Hinge pin for a small metal track. It joins two cast zinc links, stays fixed in one and lets the other turn by up to 30°.

From one edge of the track, the pin passes through:

- 0 to 4.4 mm: a 1.55 mm hole in the first link;
- 4.6 to 14.4 mm: a 1.6 mm hole in the second link;
- 14.6 to 27.4 mm: a 1.7 mm slot in the first;
- 27.6 to 37.4 mm: a 1.6 mm hole in the second;
- 37.6 to 42 mm: a 1.55 mm hole in the first.

The pull is up to 80 N. The pin must not wander out, must not stand out at the far edge, and goes in from one side by a simple press. The zinc round the first hole is only 1.2 mm thick and must not split. Dry indoor use. Each robot takes 156, or 78,000 a year.

A headed wire pin at 78,000 a year is cold-heading work, in soft C10C steel, blackened against rust. The shank is the plain 1.5 mm wire. The pull bends it between the first link's knuckles, 10.2 mm apart, by about 40 × 10.2 / 8 = 51 N mm, or 154 MPa.

To hold in the first link, a straight knurl is rolled up to 1.61 mm over the 3.5 mm under the head. Only its crests cut into the 1.55 mm hole, which spares the thin zinc, and a drop of retaining compound fills the grooves between them. The knurl runs out before 4.4 mm, so the second link turns on smooth wire.

The head, 2.4 mm across and 0.5 mm thick, stops the pin at the right depth. Under it the pin is 41.5 mm long and ends 0.5 mm inside the far edge. A tapered tip finds the holes.

The model, in CadQuery:

```python
"""Track pin. Head on Z = 0. The knurl, drawn at its crests, is pressed into the link's outer knuckle with a drop of retaining compound."""

import cadquery as cq

LINK_W = 42
PIN_D, PIN_L, PIN_HEAD = 1.5, LINK_W - 0.5, (2.4, 0.5)
PIN_KNURL = (1.61, 3.5)  # crests and length of a straight knurl rolled up from the wire: only the crests cut into the zinc
PIN_PROFILE = [(0, PIN_HEAD[1]), (PIN_HEAD[0] / 2, PIN_HEAD[1]), (PIN_HEAD[0] / 2, 0), (PIN_KNURL[0] / 2, 0), (PIN_KNURL[0] / 2, -PIN_KNURL[1]),
               (PIN_D / 2, -PIN_KNURL[1] - 0.3), (PIN_D / 2, 0.5 - PIN_L), (PIN_D / 2 - 0.25, -PIN_L), (0, -PIN_L)]

pin = cq.Workplane("XZ").polyline(PIN_PROFILE).close().revolve(360, (0, 0, 0), (0, 1, 0))

result = pin
```
